When a robot vacuum stops, dust must not fall back out of its bin. Design the valve for the inlet.

It works on the inside of the bin's front wall, which is 1.9 mm thick and nearly upright. Take the middle of the inlet as datum: the opening there is 69 wide and 9 high. In the wall, 12.5 mm above that point, four holes of 3 mm are free for you, at 12 and 34 mm to each side.

With the fan on, air at up to 2,300 Pa below the room's pressure must push the valve well open, about 60°. With the fan off, it closes by itself. It meets grit, hair and now and then a rinse under the tap. 200,000 a year.

A single sheet of silicone can be valve, hinge and fastening in one, with no pin for hair to wind round. It is 1 mm thick, 78 wide and 25 high, and overlaps the opening by more than 4 mm at the sides and below.

The hinge is the 6.4 mm strip between the holes and the opening. Bending it by 60° takes about 2.7 N mm with silicone of 2.5 MPa. Air on the opening, whose middle lies 7.8 mm below the middle of this strip, does that at roughly 550 Pa, about a quarter of the most that the fan gives; this is an estimate to be tested. Off, the sheet springs back flat against the wall.

Four nibs are moulded on. Each has a 3.3 mm neck that fills its hole tightly and a 4 mm bead that snaps out behind the wall, with a tapered tip to start it. The part is compression moulded, and the soft beads strip out of the mould without slides.

The part in CadQuery (millimetres):

```python
"""Bin flap. It lies on the wall over the inlet and keeps the dust in; the air bends it open. Its nibs are pressed through the wall from inside.

The origin lies on the wall's inner face in the row of holes, 12.5 above the middle of the inlet; y points up, z into the bin.
FLAP_Z and THROAT_Z are heights above the floor. The throat is the duct in front of the wall, 1.4 larger all round than the opening.
"""

import cadquery as cq

THROAT_W = 72
THROAT_Z = (23.5, 35.5)
BIN_WALL = 1.9
FLAP_T = 1
FLAP_Z = 42
FLAP_NIBS = (-34, -12, 12, 34)
NIB_D = 3

r, wall = NIB_D / 2, -BIN_WALL - 0.05
bottom, top = THROAT_Z[0] - 3 - FLAP_Z, 3.5

flap = (
    cq.Workplane("XY")
    .center(0, (bottom + top) / 2)
    .rect(THROAT_W + 6, top - bottom)
    .extrude(FLAP_T)
    .edges("|Z")
    .fillet(1)
)

nib = (
    cq.Workplane("XZ")
    .polyline([
        (0, 0),
        (r + 0.15, 0),
        (r + 0.15, wall),
        (r + 0.5, wall),
        (r + 0.5, wall - 0.3),
        (r - 0.3, wall - 0.8),
        (0, wall - 0.8),
    ])
    .close()
    .revolve(360, (0, 0, 0), (0, 1, 0))
)

for x in FLAP_NIBS:
    flap = flap.union(nib.translate((x, 0, 0)))

result = flap
```
